We need 120 a year of a flexible seal that covers the slot of a linear axis against splashes while a slider runs under and over it at 450 mm/s. Measured from the motor end of the axis' base and its mid-plane, the seal is held by pairs of M3 screws 18 mm either side, at −4 and 789 mm. Between them it lies on two magnet strips that reach from 20 to 21.5 mm out on each side. The slider is 120 mm long. Inside it, the seal passes through a channel 44 mm wide and over a pad whose crest is 7.8 mm above the magnets, then is laid down again. The motor's cover begins at −8 mm and the axis ends at 794 mm. Drag on the slider should stay under 1 N.

The seal must cling to magnets and spring flat after every pass. Stainless 301, rolled hard, does both and stands the splashes.

Thickness decides the drag, because bending force grows with its cube. At 0.1 mm we estimate 0.6 N, still to be tested; 0.2 mm would press eight times as hard. Over the slider the strip takes three arcs of 116 mm radius, so its bending stress is only 190,000 × 0.1 / (2 × 116) = 82 MPa.

It is 43 mm wide, which covers both magnets to their outer edges and leaves 0.5 mm each side in the channel. The flat blank is 802 mm long, 1.4 mm more than the straight distance, for the rise over the pad. It is laser cut with four 3.4 mm holes and needs no forming.

CAD program (CadQuery, mm):

```python
"""X strip."""

import math
import cadquery as cq

CLEAR = {3: 3.4, 4: 4.5, 5: 5.5, 6: 6.6}  # ISO 273 clearance holes
LENGTH = 784
NECK = 45
SLIDER = 120
POSE = 218
CAP_T = 10
STRIP_T = 0.1
STRIP_IN = 1
STRIP_SLOPE = 15
HOOD = (-86, -8)

width = NECK - 2 * STRIP_IN
lift = SLIDER / 2 * math.tan(math.radians(STRIP_SLOPE / 2))
strip_holes = [(u, side * (NECK / 2 - 4.5)) for u in (HOOD[1] / 2, LENGTH + CAP_T / 2) for side in (-1, 1)]
start, end = HOOD[1] + 0.2, LENGTH + CAP_T - 1.2
half, middle = SLIDER / 2, STRIP_T / 2

path = (
    cq.Workplane("XZ")
    .moveTo(start, middle)
    .lineTo(POSE - half, middle)
    .tangentArcPoint((half / 2, lift / 2))
    .tangentArcPoint((half, 0))
    .tangentArcPoint((half / 2, -lift / 2))
    .lineTo(end, middle)
)
holes = cq.Workplane("XY").pushPoints(strip_holes).circle(CLEAR[3] / 2).extrude(STRIP_T)
strip = (
    cq.Workplane("YZ", origin=(start, 0, middle))
    .rect(width, STRIP_T)
    .sweep(path)
    .cut(holes)
)

result = strip
```
